- Two of these face each other and form a lift tower, 990 high, for a measuring chamber. A lead screw runs midway between them.
- Datum: the screw's axis and the tower's foot.
- Sliders run up and down between the uprights. Their tongues are 58 wide and 50 high, reach 82.5 from the axis on each side, and must be guided fore and aft. The sliders' bodies need 115 between the uprights.
- M8 bolts cross fore and aft, 108 from the axis, at heights 15, 115, 735, 875 and 975. They hold cross plates, end blocks and a clamp. Between the flanges the end blocks, and at 115, 735 and 875 glued spacers 14 in diameter, take the bolts' clamp load.
- On one upright of each tower, magnetic switches, M12, look at the sliders' ends from outside, at heights 60 and 910.
- Load: if the chamber jams at full motor force, a slider presses each upright with 580 N.
- Sea water, 6000 m.
- Four a year.

A channel is guide and column in one. A stock 75 × 75 × 8 section has 59 inside, which gives the 58 tongues half a millimetre a side. It is open toward the screw. The tongues reach 25 deep, and the bolts cross 18 mm or more behind them, so nothing meets on the way.

Pultruded glass-fibre phenolic laminate is straight, stiff along its length and doesn't corrode. Sawing and drilling it needs no tooling, which suits four a year.

Holes of 9 go through both flanges, 24.5 from the web's outer face, at 15, 115 and 255 from either end. Two 12 mm holes in the web take the switches. All four uprights are identical.

The flange's root is the point to prove. If only the slider's 50 mm of length worked, 580 N at 54.5 mm would bend it with 59 MPa; the neighbouring length shares some of that.

The part in FreeCAD (millimetres):

```python
"""Upright. A channel, open toward +Y; the sliders run inside it.

The origin is at its foot, in the middle of the web's outer face; the screw's axis stands at Y = 132.5.
"""

import FreeCAD as App
import Part
from FreeCAD import Vector

UPRIGHT = 75
UPRIGHT_WALL = 8
UPRIGHT_GAP = 115
TOWER_H = 990
TOWER_BOLT_Y, TOWER_HOLES, LIMIT_AT = 108, (15, 115, 255), (60, 80)  # from the lower and the upper end
CLEAR = {3: 3.4, 4: 4.5, 5: 5.5, 6: 6.6, 8: 9, 10: 11, 12: 13.5}
X, Y = Vector(1, 0, 0), Vector(0, 1, 0)


def drill(shape, spots, way, d, depth):
    """Cut holes that start at the spots and run along way."""
    return shape.cut([Part.makeCylinder(d / 2, depth, spot, way) for spot in spots])


LIMIT_Z = (LIMIT_AT[0], TOWER_H - LIMIT_AT[1])

inside = UPRIGHT - 2 * UPRIGHT_WALL
upright = Part.makeBox(UPRIGHT, UPRIGHT, TOWER_H, Vector(-UPRIGHT / 2, 0, 0))
upright = upright.cut(Part.makeBox(inside, UPRIGHT, TOWER_H, Vector(-inside / 2, UPRIGHT_WALL, 0)))
y = UPRIGHT_GAP / 2 + UPRIGHT - TOWER_BOLT_Y
upright = drill(upright, [Vector(-UPRIGHT / 2, y, z) for h in TOWER_HOLES for z in (h, TOWER_H - h)], X, CLEAR[8], UPRIGHT)
upright = drill(upright, [Vector(0, 0, z) for z in LIMIT_Z], Y, 12, UPRIGHT_WALL)

result = upright
Part.show(result)
```
